At the lowest point of a drone's spray tank, a neck points down with an M34 x 2 outside thread, 20 mm long. Its mouth is 22 mm inside. A filter stands in the neck on a rubber flange, 31.2 mm across and 2.4 mm thick, which your cap must press against the mouth to 2 mm. The same cap carries the suction line: a bought elbow that swivels on its M16 x 1.5 stud, so the hose stays still while the cap turns. The stud is 8 mm long and seals with an O-ring on a flat face round the thread. Its hexagon is 19 mm across flats.

The user takes the cap off by hand to rinse the filter, often with wet gloves. The tank's head is 0.02 bar, and the liquids are crop chemicals. One per craft, 500 a year.

Crop chemicals and a hand-tight thread point to polypropylene. The cap is moulded, then the large thread is cut on a lathe and the small one tapped, because an unscrewing mould does not pay at 500 a year.

It is 22 mm high with a 2.8 mm floor. The first 3 mm inside are plain, so the cap starts straight on the neck. Below the thread, a 31.8 mm pocket centres the filter's 31.2 mm flange, and the flange stops the cap, not the end of the thread. Ten lobes bring the outside to 45 mm for a wet glove.

The floor alone is too thin for the elbow's 8 mm stud. A 6 mm boss outside brings the M16 thread to 8.8 mm. The boss is 23 mm across at its root, so its flat end covers the elbow's hexagon, 21.9 mm over the corners, and gives the O-ring a full face.

The part in FreeCAD (millimetres):

```python
"""Outlet cap."""

import math
import FreeCAD as App
import Part
from FreeCAD import Vector

DRAFT = 0.6
OUTLET_D = 34
OUTLET_PITCH = 2
OUTLET_CAP_H = 22
STUD_D, STUD_PITCH, STUD_BOSS = 16, 1.5, 6  # the outlet cap takes a push-in elbow with an M16 x 1.5 stud
CAP_WALL = 2.8
CAP_LEDGE = 1.2
CAP_MOUTH = 3  # a plain counterbore, so that the seal stops a cap and the thread's end does not


def lean(height, draft=DRAFT):
    return abs(height) * math.tan(math.radians(draft))


def oblong(x0, x1, y0, y1, radius, z):
    """A rectangular wire with rounded corners, at a height."""
    corners = [
        (x1 - radius, y0 + radius, -90),
        (x1 - radius, y1 - radius, 0),
        (x0 + radius, y1 - radius, 90),
        (x0 + radius, y0 + radius, 180),
    ]
    arcs = []
    for x, y, start in corners:
        angles = [math.radians(start + turn) for turn in (0, 45, 90)]
        arcs.append([Vector(x + radius * math.cos(a), y + radius * math.sin(a), z) for a in angles])
    edges = []
    for arc, following in zip(arcs, arcs[1:] + arcs[:1]):
        edges.append(Part.Arc(*arc).toShape())
        edges.append(Part.LineSegment(arc[-1], following[0]).toShape())
    return Part.Wire(edges)


def prism(x0, x1, y0, y1, height, draft, radius):
    """A rounded block that stands on z = 0 and narrows on the way up."""
    step = lean(height, draft)
    near = oblong(x0, x1, y0, y1, radius, 0)
    far = oblong(x0 + step, x1 - step, y0 + step, y1 - step, max(radius - step, 0.2), height)
    return Part.makeLoft([near, far], True, True)


def turned(points):
    """Revolves (radius, height) points about the z axis."""
    ring = [Vector(r, 0, z) for r, z in points]
    face = Part.Face(Part.makePolygon(ring + ring[:1]))
    return face.revolve(Vector(0, 0, 0), Vector(0, 0, 1), 360)


def minor(thread, pitch):
    return thread - 1.08 * pitch


def make_screw_cap(d, thread, pitch, height, lobes, threaded, skirt=2.2):
    """A cap that is open at z = 0, with lobes for the hand."""
    inside, core, wall = height - CAP_WALL, minor(thread, pitch) / 2, thread / 2 + skirt
    mouth = [(thread / 2 + 0.2, CAP_MOUTH), (thread / 2 + 0.2, 0)]
    # The thread is cut on the lathe, as the moulds here have no unscrewing cores
    if threaded:
        bore = [(core, inside), (core, inside - CAP_LEDGE), (thread / 2, inside - CAP_LEDGE), (thread / 2, CAP_MOUTH), *mouth]
    else:
        bore = [(core - lean(inside), inside), (core, CAP_MOUTH), *mouth]
    body = turned([(wall + 0.3, 0), (wall, height - 2), (wall - 2, height), (0, height), (0, inside), *bore])
    grip = prism(wall - 1.4, d / 2, -d / 20, d / 20, height - 3, draft=1, radius=1.2)
    grips = [grip.rotated(Vector(0, 0, 0), Vector(0, 0, 1), 90 + i * 360 / lobes) for i in range(lobes)]
    return body.multiFuse(grips).removeSplitter()


threaded = True

cap = make_screw_cap(OUTLET_D + 11, OUTLET_D, OUTLET_PITCH, OUTLET_CAP_H, 10, threaded, skirt=3.6)

boss_r = (STUD_D + 7) / 2
boss = Part.makeCone(boss_r, boss_r - lean(STUD_BOSS, 2), STUD_BOSS, Vector(0, 0, OUTLET_CAP_H))
cap = cap.fuse(boss).removeSplitter()

through = OUTLET_CAP_H + STUD_BOSS
if threaded:
    hole = Part.makeCylinder(STUD_D / 2, through)
else:
    hole_r = (STUD_D - STUD_PITCH) / 2
    hole = Part.makeCone(hole_r, hole_r - lean(through), through)

result = cap.cut(hole).removeSplitter()
Part.show(result)
```
